Design the moving half of a prosthetic knee joint, 1,000 a year, which turns through 135° with a 12 mm axle between two ears 41 mm apart and runs on thrust washers with 15 mm spigots. All positions are from the knee axis: from above it takes a pyramid's pressed stem, 20 mm across from 27 down to 7.5 mm and 16 mm from there to 8.5 mm below the axis, and on an 8 mm pin 21.5 mm behind and 18 mm above it takes a damper's eye, 12 mm wide and of 8 mm radius, which pushes up with as much as 9.05 kN while its rod leans 12° when the leg is straight. An elastic stop 27.6 mm ahead, its face 5 mm above, bears 6.1 kN when straight, and a flat stop 24.6 mm ahead and 20 mm below ends the bend; it gets wet. An M5 screw holds the axle by a flat 6 mm wide, 14 mm from the middle toward the outer side. The socket's receiver hangs a skirt of 40 mm bore round the stem, down to 18 mm above the axis and open behind, and tilts up to 7° each way. Ahead and below, a round cover is glued on, its outside 25.5 mm from the axis at mid-width and crowned to a radius of 42 mm; its two 3 mm pegs, 10 mm either side of the middle, point at the axis from 138° forward of upright and end 14.5 mm from it.

Three load paths meet here: stem, axle and damper pin. One block of 7075 joins them without a seam, and both cross bores are reamed in the set-up that cuts the outline, so they stay parallel.

The block is 40.2 mm wide between the ears. Recesses of 22 and 15 mm in each side take the seals and washers. Behind, a fork with a 12.2 mm gap holds the eye between two lugs 10 mm thick, bored 10 mm for lined bushes. At 9.05 kN the bushes see 9,050 / (2 × 10 × 8) = 57 MPa.

The fork's floor leans with the rod, which leaves only about 1 mm of metal behind the stem's foot. A flat under the nose lands on the elastic stop, and a flat heel lands on the other at full bend. An M5 hole from behind and below takes the screw that fixes the axle.

The model, in CadQuery:

```python
"""Knee head."""

import math
import cadquery as cq

SIDES = (-1, 1)
UP = (0, 0, 1)
DOWN = (0, 0, -1)
OUT = (0, 1, 0)
IN = (0, -1, 0)
PITCH = {2: 0.4, 3: 0.5, 4: 0.7, 5: 0.8, 6: 1, 8: 1.25}
LEAD = 0.4  # lead-in chamfer
DRILL_POINT = 0.3  # length of a drill's point, in diameters


def bored(at, along, d, depth, tap=0, thread=0, sink=0, flat=False, slope=45):
    """What a hole takes out."""
    r, mouth = d / 2, max(d, tap) / 2
    wall = [(sink / 2, 0), (mouth, (sink / 2 - mouth) / math.tan(math.radians(slope)))] if sink else [(mouth, 0)]
    wall += [(mouth, thread), (r, thread)] if tap else []
    section = [(0, 0), *wall, (r, depth), (0, depth + (0 if flat else DRILL_POINT * d))]
    tool = cq.Workplane("XZ").polyline(section).close().revolve(360, (0, 0, 0), (0, 1, 0))
    return cq.Workplane(obj=tool.val().moved(cq.Plane(at, normal=along).location))


def tapped(at, along, size, thread):
    pitch = PITCH[size]
    return bored(at, along, round(size - pitch + 0.01, 1), thread + 2 * pitch, size, thread)


def turned(point, angle):
    """A point or direction turned about the knee axis."""
    x, y, z = point
    c, s = math.cos(math.radians(angle)), math.sin(math.radians(angle))
    return cq.Vector(x * c + z * s, y, z * c - x * s)


FLEXION = 135
CRANK = cq.Vector(21.5, 0, 18)  # so high that its dead centre lies beyond full bend
LUG_R = 9
EYE_HALF = 6
FORK_HALF = 6.1
FORK_FLOOR = 13.1
FORK_ROOM = 0.4
CRANK_T = 10
CRANK_HALF, CRANK_TOP = FORK_HALF + CRANK_T, CRANK.z + LUG_R
HUB_R, HEAD_HALF, HEAD_TOP, NOSE_X, CHIN_Z, NOSE_PROUD = 19, 20.1, 12, -31.5, 5, 5.7
ROUND_R = 25.5
ROUND_CROWN_R = 42
ROUND_WAY = -138
ROUND_PEG_D = 3
ROUND_PEG_Y = 10
ROUND_PEG_L = 4.5
ROUND_HOLES = [bored(turned((0, s * ROUND_PEG_Y, HUB_R), ROUND_WAY), turned(DOWN, ROUND_WAY), ROUND_PEG_D + 0.2, ROUND_PEG_L + 0.5, sink=ROUND_PEG_D + 1) for s in SIDES]
RECESS_D = 22
RECESS_Y = 19
WASHER_SPIGOT = 15
WASHER_SUNK = 1.2
STEM_D, STEM_STEP, TAIL_D, STEM_END, HEEL_W = 20, 7.5, 16, -8.5, 12  # the axle passes through the stem's tail, which is thinner to clear the rod
AXLE_D = 12
AXLE_SCREW_Y = 14
AXLE_TURN = -38
BUSH_D = 10
HEAD_RECESSES = [bored((0, s * HEAD_HALF, 0), (0, -s, 0), d, HEAD_HALF - floor, flat=True) for s in SIDES for d, floor in ((RECESS_D, RECESS_Y), (WASHER_SPIGOT, RECESS_Y - WASHER_SUNK))]
HEAD_AXLE_BORE = bored((0, RECESS_Y - WASHER_SUNK, 0), IN, AXLE_D, 2 * RECESS_Y, sink=AXLE_D + 2 * LEAD)
HEAD_PIN_BORE = bored((CRANK.x, CRANK_HALF, CRANK.z), IN, BUSH_D, 2 * CRANK_HALF + 1, sink=BUSH_D + 2 * LEAD)
HEAD_PIN_MOUTH = bored((CRANK.x, -CRANK_HALF, CRANK.z), OUT, BUSH_D, 2 * CRANK_HALF + 1, sink=BUSH_D + 2 * LEAD)
HEAD_STEM_BORE = bored((0, 0, CRANK_TOP), DOWN, STEM_D, CRANK_TOP - STEM_STEP + 0.5, sink=STEM_D + 2 * LEAD, flat=True)
HEAD_TAIL_HOLE = bored((0, 0, CRANK_TOP), DOWN, TAIL_D, CRANK_TOP - STEM_END + 0.5, flat=True)
HEAD_SCREW_HOLE = tapped(turned((0, AXLE_SCREW_Y, -HUB_R), AXLE_TURN), turned(UP, AXLE_TURN), 5, 15.5)
PIVOT = cq.Vector(-20, 0, -174)
WEB_X = -28
STOP_T = 3.44
STOP_Z = -20
LEAN = math.degrees(math.atan2(CRANK.x - PIVOT.x, CRANK.z - PIVOT.z))


def outline(points):
    """A face through corners (u, v); a third number rounds that corner."""
    corners = [p[:2] for p in points]
    sketch = cq.Sketch().polygon(corners + corners[:1])
    for u, v, r in (p for p in points if len(p) > 2):
        sketch = sketch.reset().vertices(cq.NearestToPointSelector((u, v, 0))).fillet(r)
    return sketch.reset()


def block(x, y, z):
    """A box between two x, two y and two z."""
    return cq.Workplane("XY", origin=(x[0], y[0], z[0])).box(x[1] - x[0], y[1] - y[0], z[1] - z[0], centered=False)


def hub_side():
    """The flat under its nose lands on the extension bumper."""
    side = cq.Workplane("XZ", origin=(0, HEAD_HALF, 0))
    nose = side.placeSketch(outline([(0, CHIN_Z), (0, HEAD_TOP), (NOSE_X, HEAD_TOP, 5), (NOSE_X, CHIN_Z, 0.6)])).extrude(2 * HEAD_HALF)
    hub = side.circle(HUB_R).extrude(2 * HEAD_HALF).union(nose)
    return hub.edges("|Y").edges(cq.NearestToPointSelector((-HUB_R, 0, CHIN_Z))).fillet(4.2)


def round_plan(grown):
    """The circle of the head cover's crown, cut through the knee axis toward the front."""
    return cq.Workplane("XY", origin=(ROUND_CROWN_R - ROUND_R, 0, -2 * HUB_R)).circle(ROUND_CROWN_R + grown)


tip, root = (turned((WEB_X + STOP_T, 0, STOP_Z + s * HEEL_W / 2), -FLEXION) for s in SIDES)

# the nose is a lip that follows the round cover
head = hub_side().intersect(round_plan(NOSE_PROUD).extrude(2 * HUB_R + HEAD_TOP))

# its flat heel lands on the flexion stop; the damper thrusts toward its crown
side = cq.Workplane("XZ", origin=(0, CRANK_HALF, 0))
lever = side.placeSketch(
    outline([(0, 0), (root.x, root.z, 1), (tip.x, tip.z, 1), (CRANK.x + LUG_R, CRANK.z - LUG_R, 12), (CRANK.x + LUG_R, CRANK_TOP, LUG_R), (0, CRANK_TOP)])
).extrude(2 * CRANK_HALF)
crank = (
    side.circle(HUB_R)
    .extrude(2 * CRANK_HALF)
    .cut(block((-HUB_R, HUB_R), (-HEAD_HALF, HEAD_HALF), (HEAD_TOP, 2 * HUB_R)))
    .union(lever)
)
crank = crank.edges("|Y").edges(cq.NearestToPointSelector((HUB_R, 0, root.z))).fillet(4.2)
head = head.union(crank)

# the boss that carries the pyramid
head = head.union(cq.Workplane("XY", origin=(0, 0, HEAD_TOP)).circle(CRANK_HALF).extrude(CRANK_TOP - HEAD_TOP))

head = head.cut(block((FORK_FLOOR, 40), (-FORK_HALF, FORK_HALF), (-HUB_R, CRANK_TOP)))
# under the eye, the fork's floor follows the rod
head = head.cut(
    block((-EYE_HALF - FORK_ROOM, EYE_HALF), (-FORK_HALF, FORK_HALF), (-2 * HUB_R, 0))
    .rotate((0, 0, 0), (0, 1, 0), LEAN)
    .translate(CRANK)
)

for hole in (*HEAD_RECESSES, HEAD_AXLE_BORE, HEAD_PIN_BORE, HEAD_PIN_MOUTH, HEAD_STEM_BORE, HEAD_TAIL_HOLE, HEAD_SCREW_HOLE, *ROUND_HOLES):
    head = head.cut(hole)

result = head
```
